We need the deck that carries the drives and control board of a 1 kg indoor rover, 20 a year. Datum: centre of its underside, x left, y aft, in mm.

- Clamped between 7 mm hexagons by M4 studs at (±23.5, -72.5) and (±21.5, 91).
- Motor carriers hang on M3 screws at x ±36.5, y ±53 and ±74.
- M3 board spacers: x ±21, y -42, 17 and 72.
- Switch bush, 6 mm, at (-6, 98); M2 screws at (6, 95.5) and (14, 95.5).
- Wires with 8 x 5 plugs rise across x ±12 at y -55.5 and -4; 12 x 9.5 plugs rise at (-5, 83).
- Motor leads are tied at (±15, ±33).

Tyres turn beyond x ±38, on axles 9 below at y ±63.5. Their rims are hollow to radius 36, as far as x ±62. Each wheel can push 5 N up and 5 N sideways at the floor, 59 below, at x ±57.

The motor screws lie almost at the tyres' inner faces, so the deck has to enter the rims. I make it a 60 x 210 strip with four wings that reach x ±50. Each wing is 57 wide and stays about 6 mm clear of the rim's bore.

The piece is flat and full of holes, so it is laser-cut from 2 mm acrylic, with no tooling. The weakest line runs through a wing's two screw holes: 5 x (59 + 20.5) N mm over 50.2 x 2² / 6 = 33.5 mm³ gives 12 MPa, against about 70 for acrylic. The wings' roots have 1.5 mm fillets, since acrylic cracks from sharp inside corners. A hard fall could still break a wing.

Three round-cornered slots, 28 x 7, 27 x 7 and 19 x 10, let the plugs through. Pairs of small slots leave 3.8 mm bridges for the ties. The 210 length leaves 7 mm behind the switch's centre for its nut.

The model, in CadQuery:

```python
"""Upper deck."""

import cadquery as cq

AXLE_Y = 63.5  # half the wheelbase
WHEELS = {
    "front left": (1, -AXLE_Y, 31, 10, False),
    "front right": (-1, -AXLE_Y, 30, 2, False),
    "rear left": (1, AXLE_Y, 33, 6, True),
    "rear right": (-1, AXLE_Y, 30, 0, True),
}
CLEAR = {1.6: 1.8, 2: 2.4, 3: 3.4, 4: 4.5}  # clearance holes
SHEET = 2
BODY_W = 60
CORNER_R = 1.5
DECK_L = 210  # whole length
WING_X, WING_W, WING_R = 50, 57, 14  # the upper deck reaches into each rim
POSTS = [(s * x, y) for x, y in ((23.5, -72.5), (21.5, 91)) for s in (1, -1)]
FRONT_SLOT = (0, -55.5, 28, 7)  # cable ways: x, y, width, length
MID_SLOT = (0, -4, 27, 7)
REAR_SLOT = (-5, 83, 19, 10)
SWITCH_X, SWITCH_Y = -6, 98  # clear of a plug in the controller's USB socket
SWITCH_BUSH = 6
TIE_X, TIE_Y = 15, 33  # a cable tie holds each motor's leads under the upper deck
TIE_BRIDGE = 3.8
TIE_SLOT = (2, 3.5)
JACK_X = 10
JACK_Y = 103
JACK_SCREW_X = 4
JACK_SCREW_BACK = 7.5
MAIN_SCREWS = [(s * 21, y) for y in (-42, 17, 72) for s in (1, -1)]
MOUNT_SCREW_X, MOUNT_SCREW_Y = 36.5, 10.5


def rounded_plate(x, y, width, length, radius):
    """A round-cornered plate, one sheet thick, centred on x, y."""
    return (
        cq.Workplane("XY")
        .box(width, length, SHEET, centered=(True, True, False))
        .edges("|Z")
        .fillet(radius)
        .translate((x, y, 0))
    )


def cut_outs(outline, drilled, windows=()):
    """A flat outline less its holes (places, diameter) and its round-cornered windows."""
    flat = outline
    for places, d in drilled:
        flat = flat.cut(cq.Workplane("XY").pushPoints(places).circle(d / 2).extrude(SHEET))
    for x, y, width, length in windows:
        flat = flat.cut(rounded_plate(x, y, width, length, min(2, width / 3)))
    return flat


JACK_FOOT_HOLES = [(s * JACK_SCREW_X, JACK_SCREW_BACK) for s in (1, -1)]
MOUNT_SCREWS = [(side * MOUNT_SCREW_X, y + s * MOUNT_SCREW_Y) for side, y, *_ in WHEELS.values() for s in (1, -1)]
TIES = [(side * TIE_X, TIE_Y if y > 0 else -TIE_Y) for side, y, *_ in WHEELS.values()]
JACK_SCREWS = [(JACK_X + x, JACK_Y - back) for x, back in JACK_FOOT_HOLES]


def is_root(edge):
    """Whether an upright edge lies where a wing meets the body."""
    c = edge.Center()
    return abs(abs(c.x) - BODY_W / 2) < 0.01 and abs(c.y) < AXLE_Y + WING_W / 2 + 0.01


outline = (
    rounded_plate(0, 0, BODY_W, DECK_L, CORNER_R)
    .union(rounded_plate(0, -AXLE_Y, 2 * WING_X, WING_W, WING_R))
    .union(rounded_plate(0, AXLE_Y, 2 * WING_X, WING_W, WING_R))
    .edges("|Z")
    .filter(is_root)
    .fillet(CORNER_R)
)
drilled = [(POSTS, CLEAR[4]), (MOUNT_SCREWS + MAIN_SCREWS, CLEAR[3]), (JACK_SCREWS, CLEAR[2]), ([(SWITCH_X, SWITCH_Y)], SWITCH_BUSH + 0.4)]
tie_slots = [(x + s * (TIE_BRIDGE + TIE_SLOT[0]) / 2, y, *TIE_SLOT) for x, y in TIES for s in (1, -1)]

result = cut_outs(outline, drilled, [FRONT_SLOT, MID_SLOT, REAR_SLOT, *tie_slots])
```
